A toy ladybug needs a face with two antennae, fitted by a child to the front of its thin domed shell. Lamps behind it shine through the eyes, and a light sensor looks out through the mouth.

Datum: the middle of the face's top edge, 66.5 mm above the floor. From there the front slopes down at 47° to the horizontal. The shell has a slot 9.2 mm wide, 1.3 mm up the slope from the datum, where its outer surface lies 2.8 mm behind the plane of the face's middle. It also has two rivet holes of 3.1 mm, 33.8 mm to each side and 17.3 mm down the slope, where its outer surface lies 10.5 mm behind that plane.

The toy may be 95 mm high in all, antennae included. The child has push rivets with a 2.9 mm shank and a grip of 1.8 mm, and no glue. Edges and tips will be handled a lot. Plan for 50,000 a year.

Face and antennae are one blank of 0.25 mm polypropylene. It is tough when bent back and forth, which antennae will be, and natural sheet passes light wherever the print is left off.

The middle 10 mm is flat. From there each cheek rolls back at a 49 mm radius, which brings the sheet 9.7 mm back at its rivet holes, 34.3 mm to each side. The cheek lies on the shell's front rim and stands 0.9 mm off the shell at the rivet. Both sheets and this gap take 1.4 mm of the rivet's 1.8 mm grip. The strain is only 0.125/49 = 0.3 %, so the sheet rolls easily.

Three points hold it. A tab 8.8 mm wide folds back at 85° from the top edge and enters the shell's slot with 0.2 mm of play at each side. Its corners are cut away to find the slot. The tab is 8 mm long and goes 5.4 mm past the shell's inner surface. A tug at the antennae can bow the middle of the face forward by up to 2.5 mm between the rivets, and 2.9 mm of the tab then stays inside. A 4 mm tab would go in only 1.4 mm, and such a tug could free it. Then one rivet goes in each cheek, through a 3 mm hole.

The antennae end in ovals of about 9 × 10 mm, so no point faces the child. They rise to about 84 mm above the floor.

The model, in CadQuery:

```python
"""Face. The face and both antennae, curved round the shell's front, with a tab that enters the shell.
The origin is on the floor, 42.5 mm behind the datum; y points forward and z up."""

import math
import cadquery as cq

RIVET_HOLE = 3
SHEET = 0.25
SEAM_TAB_RADIUS = 0.6
FACE_TOP, FACE_SLOPE, FACE_FLAT, FACE_RADIUS = (42.5, 66.5), 47, 5, 49  # each cheek lies on the shell's rim, beside its rivet
FACE_CHIN = [(0, 41), (16, 38.6), (29, 32.2), (37, 24.8), (41.3, 17.5)]  # x, down the slope
FACE_CHEEK = [(41.2, 15.8), (35.5, 9.9), (27.5, 4.9), (18.9, 1.9)]
ANTENNA_OUT, ANTENNA_IN = [(18.9, 1.9), (21.9, -11), (25, -19)], [(22.2, -20.3), (18.4, -13.2), (12.7, 1.3)]
ANTENNA_TIP, ANTENNA_OVAL = (25, -22.9), (4.2, 5)
FACE_RIVET = (34.3, 17.3)
FACE_TAB_HALF, FACE_TAB_ANGLE, FACE_TAB_LENGTH = 4.4, 85, 8  # 5.4 goes inside the shell, as the face's middle can bow 2.5 forward
REACH = 70

# The face is built lying flat, with y down the slope, and tilted into place at the end.
room = (
    cq.Workplane("XY", origin=(0, 0, 1))
    .spline(FACE_CHIN, tangents=[(1, 0), (0.35, -1)])
    .lineTo(*FACE_CHEEK[0])
    .spline(FACE_CHEEK[1:], includeCurrent=True)
    .threePointArc(*ANTENNA_OUT[1:])
    .lineTo(*ANTENNA_IN[0])
    .threePointArc(*ANTENNA_IN[1:])
    .lineTo(FACE_TAB_HALF, 0.9)
    .lineTo(FACE_TAB_HALF, -0.5)
    .lineTo(0, -0.5)
    .close()
    .extrude(-25)
    .moveTo(*ANTENNA_TIP)
    .ellipse(*ANTENNA_OVAL, rotation_angle=20)
    .extrude(-25)
)

# The flat middle
middle = room.intersect(
    cq.Workplane("XY").box(FACE_FLAT, 2 * REACH, SHEET, centered=(False, True, False))
)

# The curved wing, thickened outward from its inner surface
diagonal = FACE_RADIUS * math.sqrt(0.5)
curl = (
    cq.Workplane("XZ", origin=(FACE_FLAT, 0, -FACE_RADIUS))
    .moveTo(0, FACE_RADIUS)
    .threePointArc((diagonal, diagonal), (FACE_RADIUS, 0))
    .lineTo(0, 0)
    .close()
    .extrude(REACH, both=True)
)
wing = cq.Workplane(obj=room.intersect(curl).faces(">Z").val().thicken(SHEET))

# The rivet hole, square to the curved sheet
lean = math.asin((FACE_RIVET[0] - FACE_FLAT) / FACE_RADIUS)
face_seat = cq.Plane(
    origin=(*FACE_RIVET, FACE_RADIUS * (math.cos(lean) - 1)),
    xDir=(0, 1, 0),
    normal=(math.sin(lean), 0, math.cos(lean)),
)
rivet_hole = cq.Workplane(face_seat).circle(RIVET_HOLE / 2).extrude(1, both=True)

# The tab: a fold, then a flat with its corners cut off
fold = (
    cq.Workplane("XZ", origin=(0, -0.5, SHEET / 2))
    .rect(2 * FACE_TAB_HALF, SHEET)
    .revolve(FACE_TAB_ANGLE, (0, -SEAM_TAB_RADIUS, 0), (1, -SEAM_TAB_RADIUS, 0))
)
sin_tab, cos_tab = math.sin(math.radians(FACE_TAB_ANGLE)), math.cos(math.radians(FACE_TAB_ANGLE))
past_fold = cq.Plane(
    origin=(0, -0.5 - SEAM_TAB_RADIUS * sin_tab, SHEET / 2 - SEAM_TAB_RADIUS * (1 - cos_tab)),
    xDir=(-1, 0, 0),
    normal=(0, -sin_tab, cos_tab),
)
tab = (
    cq.Workplane(past_fold)
    .polyline([
        (-FACE_TAB_HALF, 0),
        (FACE_TAB_HALF, 0),
        (FACE_TAB_HALF, FACE_TAB_LENGTH - 1),
        (FACE_TAB_HALF - 1, FACE_TAB_LENGTH),
        (1 - FACE_TAB_HALF, FACE_TAB_LENGTH),
        (-FACE_TAB_HALF, FACE_TAB_LENGTH - 1),
    ])
    .close()
    .extrude(SHEET / 2, both=True)
)

face = (
    middle.union(wing)
    .cut(rivet_hole)
    .mirror("YZ", union=True)
    .union(fold)
    .union(tab)
    .rotate((0, 0, 0), (1, 0, 0), -FACE_SLOPE)
    .translate((0, *FACE_TOP))
)

result = face
```
